- Hinge of a 1 t beam clamp: two jaws and a lifting shackle all turn on it.
- Positions are from mid-length, the same on both sides.
- Shackle ears, bored 18 mm: 13 to 27 mm. Inner jaw plate: 27.9 to 32.7 mm. Outer jaw plate: 33.2 to 38 mm. The plates have 18 mm punched holes.
- An M10 bolt along the axis clamps a 30 mm washer at each end to keep the plates on. The jaws must still swing freely.
- At proof load the ears pull down with 6.13 kN a side, shared by the two plates. The plates also push sideways with 6.4 kN each, inner and outer in opposite directions.
- Greased, exposed to damp.
- 4,000 a year.

Two bendings act at right angles. The ears pull about 13 mm inboard of the plates' mean, giving 80 Nm, and the opposed plates add 34 Nm sideways, for 87 Nm together. A 17.7 mm pin with a 10.5 mm bore has a modulus of 477 mm³, so it sees 182 MPa. I turn it from 42CrMo4 and harden and temper it to 36 HRC, which also helps against wear from the plates' punched edges.

The diameter leaves 0.3 mm of play in the 18 mm holes. The bore lets the M10 bolt through and takes metal from the middle, where it does least in bending.

Length is what keeps the jaws free. The plates measure 76 mm overall and the pin 77.2, so the tightened washers bear on the pin's ends and not on the plates. Phosphating holds the grease. Chamfers of 0.5 mm lead it through the stack.

The part in OpenSCAD (millimetres):

```openscad
// Pivot pin.

$fn = 96;

PIVOT_HOLE = 18;
PLAY = 0.3;  // in punched holes
SIDE_PLAY = 0.6;  // between painted faces: outlasts the scatter of plate and paint
DEPTH = 76;
EDGE = 0.5;
PIVOT_D = PIVOT_HOLE - PLAY;
PIVOT_L = DEPTH + 2 * SIDE_PLAY;  // longer than the plates, so the bolt leaves them free
PIVOT_BORE = 10.5;

module pivot_pin() {
    r = PIVOT_D / 2;
    h = PIVOT_L / 2;

    rotate_extrude()
        polygon([
            [PIVOT_BORE / 2, -h],
            [r - EDGE, -h],
            [r, -h + EDGE],
            [r, h - EDGE],
            [r - EDGE, h],
            [PIVOT_BORE / 2, h]
        ]);
}

pivot_pin();
```
